- The right cheek of a quadcopter's camera cage: it carries one end of the camera's tilt axis and meets a wall before the lens's glass does.
- Datum: the tilt axis on the craft's centre line; y to the rear, z up.
- The camera's flank is 9.5 mm from the centre line, with an M2 thread on the axis. Leave 1 mm there for a soft liner, which must hang on this part without turning.
- Bottom plate: upper face at z = −13.6; M2 screws from below at y = −1.5 and 6.5.
- Top plate: underside at z = 10.8, front edge at y = −0.8; M2 screw from above at y = 3. All three screws are 13 mm from the centre line.
- The lens glass reaches 10.2 mm from the axis.
- Propeller tips pass 19 mm from the centre line.
- 2,000 a year, crashed daily.

Three screws enter through the edges, so the plate must be thick enough to hold threads. At 5 mm it leaves 1.5 mm beside each M2 thread, and its outer face stays 3.5 mm from the propeller tips. I mill it from 7075 aluminium, which takes both the threads and the blows, and anodise it.

The front edge stands 12.2 mm ahead of the axis, 2 mm beyond the glass. At the top an ear rises in front of the top plate, so a frontal blow meets metal before the edge of the deck.

The pivot screw passes a 2.2 mm hole. Its head lies in a recess 2 mm deep, below the surface and away from the blades.

A five-sided window behind the pivot takes a plug on the liner and keeps it from turning. Two more windows in front save mass. The outline is chamfered, 0.6 mm inside and 0.9 mm outside.

The model, in CadQuery:

```python
"""Right side plate, in the craft's coordinates: the camera's tilt axis lies at y = -45, z = 18."""

from math import radians, tan
import cadquery as cq

M2 = 2
M2_CORE = 1.6
M2_CLEAR = 2.2
TAP_DEPTH, TAP_DRILL_DEPTH = 5, 6.3  # blind holes
SOLE_T = 2
PLATE_T = 2.4
ARM_T = 3.5
SHORT_STANDOFF = 18.5
BOTTOM_Z = SOLE_T
ARM_Z = BOTTOM_Z + PLATE_T
MIDDLE_Z = ARM_Z + ARM_T
BAY_Z = MIDDLE_Z + PLATE_T
TOP_Z = BAY_Z + SHORT_STANDOFF
POST_X = 13
CAGE_TOP_Y = -42
CAGE_FOOT_Y = (-46.5, -38.5)
CHEEK_T = 5
CHEEK_X = POST_X - CHEEK_T / 2
CHEEK_EDGE = [(-51.3, ARM_Z, 1.5), (-35.3, ARM_Z, 1.5), (-35.8, 11, 3), (-33, 18, 3), (-33, 24, 3), (-36.5, TOP_Z, 1.5), (-46.5, TOP_Z, 1.1), (-47.7, 31.6, 1.2),
              (-50.3, 31.6, 1.2), (-57.2, 21.5, 1.5), (-57.2, 13.2, 1.5)]
CHEEK_CHAMFERS = (0.6, 0.9)  # inside, outside
CHEEK_WINDOWS = [[(-53.8, 22.8, 1.1), (-45.2, 23.4, 1.1), (-49.2, 29.2, 1.1)], [(-54.9, 21.8, 1.1), (-54.9, 13.9, 1.1), (-51.2, 8.4, 1.1), (-48.4, 12.8, 1.1)]]
PLUG_WINDOW = [(-40.6, 21.8, 1.1), (-40.6, 12.8, 1.1), (-37.8, 12.8, 1.1), (-35.4, 18.6, 1.1), (-35.4, 21.8, 1.1)]
PIVOT_Y, PIVOT_Z = -45, 18
PIVOT_RECESS, PIVOT_RECESS_DEPTH = (7.4, 4.6), 2


def outline(corners):
    """A flat shape through corners (x, y, radius)."""
    points = [(x, y) for x, y, _ in corners]
    shape = cq.Sketch().polygon([*points, points[0]])
    for x, y, radius in corners:
        shape = shape.reset().vertices(cq.selectors.NearestToPointSelector((x, y, 0))).fillet(radius)
    return shape.reset()


def turned(profile):
    """A solid of revolution about z through points (diameter, z)."""
    return cq.Workplane("XZ").polyline([(d / 2, z) for d, z in profile]).close().revolve(360, (0, 0, 0), (0, 1, 0))


def tapped_hole():
    """A blind M2 hole from z = 0 downward, with its tap drill."""
    point = M2_CORE / 2 / tan(radians(70))
    return turned([(0, 0), (M2, 0), (M2, -TAP_DEPTH), (M2_CORE, -TAP_DEPTH), (M2_CORE, -TAP_DRILL_DEPTH), (0, -TAP_DRILL_DEPTH - point)])


def pivot_recess():
    return (
        cq.Workplane("YZ", origin=(CHEEK_X + CHEEK_T, PIVOT_Y, PIVOT_Z))
        .slot2D(*PIVOT_RECESS, 100)
        .extrude(-PIVOT_RECESS_DEPTH)
    )


def make_left_side_plate():
    inside, outside = CHEEK_CHAMFERS
    cheek = (
        cq.Workplane("YZ", origin=(CHEEK_X, 0, 0))
        .placeSketch(outline(CHEEK_EDGE))
        .extrude(CHEEK_T)
        .faces("<X").edges().chamfer(inside)
        .faces(">X").edges().chamfer(outside)
    )
    for window in (*CHEEK_WINDOWS, PLUG_WINDOW):
        cheek = cheek.cut(cq.Workplane("YZ", origin=(CHEEK_X, 0, 0)).placeSketch(outline(window)).extrude(CHEEK_T))
    cheek = cheek.cut(cq.Workplane("YZ", origin=(CHEEK_X, PIVOT_Y, PIVOT_Z)).circle(M2_CLEAR / 2).extrude(CHEEK_T))
    cheek = cheek.cut(pivot_recess())
    cheek = cheek.cut(tapped_hole().translate((POST_X, CAGE_TOP_Y, TOP_Z)))
    for y in CAGE_FOOT_Y:
        cheek = cheek.cut(tapped_hole().rotate((0, 0, 0), (1, 0, 0), 180).translate((POST_X, y, ARM_Z)))
    return cheek


result = make_left_side_plate().mirror("YZ")
```
